A 40 mm servo motor stands shaft down on this plate in a robot's arm, and the plate must shift to tension the motor's belt. From the motor's axis and the plate's underside, with X forward, the motor has a 30 mm pilot and two M4 screws on a 46 mm circle, at 45° and 225°; two 10 mm posts with M4 threads carry the plate at X −11.9, Y 25.5 and at X 29.1, Y 21, and the rear one goes on down for more than 20 mm. The belt pulls forward, 28° off X, with up to 100 N some 20 mm below the plate, 1.5 mm of travel each way along X is wanted, and 1,000 robots a year take one each.

The load is light and the outline odd, so I laser-cut the plate from S235 and bend up whatever else it needs. At 4 mm it takes M4 threads for the motor directly; in aluminium that would be too short a thread.

A 30.2 mm hole centres the motor. Both posts get slots of 7.5 by 4.5 mm along X, which gives the 1.5 mm of travel each way.

Pulling a belt tight by hand while tightening two screws is guesswork, so the plate has a tab, 11 mm wide, bent down behind the rear post. An M3 screw through it, 10.5 mm below the plate, pushes forward on the post and so draws motor and plate back in fine steps. The tab ends 15 mm down, and its bend has an inside radius of 4 mm, equal to the thickness.

The three threads are drilled and tapped after bending, then the plate is zinc plated.

The model, in FreeCAD:

```python
"""Roll plate."""

import math
import FreeCAD as App
import Part
from FreeCAD import Vector

OUTER_LINK = 175
CLEAR = {3: 3.4, 4: 4.5, 5: 5.5, 8: 9, 10: 10.5}
DOWN, UP = Vector(0, 0, -1), Vector(0, 0, 1)
BELT_PITCH = 3
ROLL_BELT = (64, 20, 89, 15)
FIRST_BELT = (66, 20, 78, 9)
SHAFT_SIDE = 0
ROLL_SIDE = 22
PLATE_T = 4
ADJUST = 1.5
ROLL_POSTS = [(54, 47.5), (95, 43)]
TAB_W, TAB_DROP, TAB_SCREW_DROP, TAB_BACK = 11, 15, 10.5, 16

# An AC servo motor with a standard square flange.
SMALL_SERVO = {"size": 40, "pilot": 30, "pcd": 46, "angles": (135, 315)}


def sin(a):
    return math.sin(math.radians(a))


def cos(a):
    return math.cos(math.radians(a))


def circle_of(pcd, angles, z):
    """Points on a bolt circle, at the angles given."""
    return [Vector(pcd / 2 * cos(a), pcd / 2 * sin(a), z) for a in angles]


def pitch_r(teeth):
    return teeth * BELT_PITCH / (2 * math.pi)


def centres(belt):
    """Distance between the pulleys at which the belt is taut."""
    big, small, c = pitch_r(belt[0]), pitch_r(belt[1]), belt[2]
    for _ in range(30):
        a = math.asin((big - small) / c)
        c = (belt[2] * BELT_PITCH - big * (math.pi + 2 * a) - small * (math.pi - 2 * a)) / (2 * math.cos(a))
    return c


def behind(driven, belt, side):
    return driven[0] - math.sqrt(centres(belt) ** 2 - (side - driven[1]) ** 2), side


QUILL = (OUTER_LINK, 0)
SHAFT = behind(QUILL, ROLL_BELT, SHAFT_SIDE)
ROLL_MOTOR = behind(SHAFT, FIRST_BELT, ROLL_SIDE)


def outline(points, radii):
    """A polygon with rounded corners, as a face."""
    points = [Vector(*p) for p in points]
    edges, ends = [], []
    for k, r in enumerate(radii):
        a, p, b = points[k - 1], points[k], points[(k + 1) % len(points)]
        u, v = (a - p).normalize(), (b - p).normalize()
        half = u.getAngle(v) / 2
        reach = r / math.tan(half)
        mid = p + (u + v).normalize() * (r / math.sin(half) - r) if r else None
        ends.append((p + u * reach, mid, p + v * reach))
    for k, (a, mid, b) in enumerate(ends):
        if mid is not None:
            edges.append(Part.Arc(a, mid, b).toShape())
        edges.append(Part.LineSegment(b, ends[(k + 1) % len(ends)][0]).toShape())
    return Part.Face(Part.Wire(edges))


def drill(spots, way, d, depth):
    """Cutters for like holes: their mouths, and the way the drill goes."""
    return [Part.makeCylinder(d / 2, depth + 1, p - way * 0.5, way) for p in spots]


SLOT = (CLEAR[4] + 2 * ADJUST, CLEAR[4])


def slot(x, y):
    """A cutter for a slot along X, through the plate."""
    r = SLOT[1] / 2
    h = SLOT[0] / 2 - r
    z = -1
    edges = [
        Part.LineSegment(Vector(x - h, y - r, z), Vector(x + h, y - r, z)),
        Part.Arc(Vector(x + h, y - r, z), Vector(x + h + r, y, z), Vector(x + h, y + r, z)),
        Part.LineSegment(Vector(x + h, y + r, z), Vector(x - h, y + r, z)),
        Part.Arc(Vector(x - h, y + r, z), Vector(x - h - r, y, z), Vector(x - h, y - r, z)),
    ]
    return Part.Face(Part.Wire([e.toShape() for e in edges])).extrude(UP * (PLATE_T + 2))


def plate_posts(motor, posts):
    return [(x - motor[0], y - motor[1]) for x, y in posts]


ROLL_REAR, ROLL_FRONT = plate_posts(ROLL_MOTOR, ROLL_POSTS)
ROLL_TAB_X = ROLL_REAR[0] - TAB_BACK - PLATE_T / 2


def roll_plate_plan():
    """The plate's flat part"""
    (xr, yr), (xf, yf) = ROLL_REAR, ROLL_FRONT
    root, rail, body = xr - TAB_BACK + PLATE_T, TAB_W / 2, SMALL_SERVO["size"] / 2 + 1
    points = [(root, yr - rail), (-body, yr - rail), (-body, -body), (body, -body), (body, yf - rail),
              (xf + 8, yf - rail), (xf + 8, yf + rail), (xr + 8, yr + rail), (root, yr + rail)]
    return outline(points, [0, 1.5, 3, 3, 1.5, 3, 3, 0, 0])


def bent_tab():
    """A strip bent down from the plate, with an inside radius of its thickness at the bend."""
    y0 = ROLL_REAR[1] - TAB_W / 2
    back, front, end = ROLL_TAB_X - PLATE_T / 2, ROLL_TAB_X + PLATE_T / 2, ROLL_TAB_X + 2 * PLATE_T
    points = [(back, y0, -TAB_DROP), (front, y0, -TAB_DROP), (front, y0, 0),
              (end, y0, 0), (end, y0, PLATE_T), (back, y0, PLATE_T)]
    return outline(points, [0, 0, PLATE_T, 0, 0, 2 * PLATE_T]).extrude(Vector(0, TAB_W, 0))


plate = roll_plate_plan().extrude(UP * PLATE_T)
plate = plate.fuse(bent_tab()).removeSplitter()

# pilot hole and two slots along X
cutters = [Part.makeCylinder(SMALL_SERVO["pilot"] / 2 + 0.1, PLATE_T + 2, Vector(0, 0, -1))]
cutters += [slot(*ROLL_REAR), slot(*ROLL_FRONT)]

# motor screws
cutters += drill(circle_of(SMALL_SERVO["pcd"], [-a for a in SMALL_SERVO["angles"]], PLATE_T), DOWN, 4, PLATE_T)

# tension screw
cutters += drill([Vector(ROLL_TAB_X - PLATE_T / 2, ROLL_REAR[1], -TAB_SCREW_DROP)], Vector(1, 0, 0), 3, PLATE_T)

result = plate.cut(cutters).removeSplitter()
Part.show(result)
```
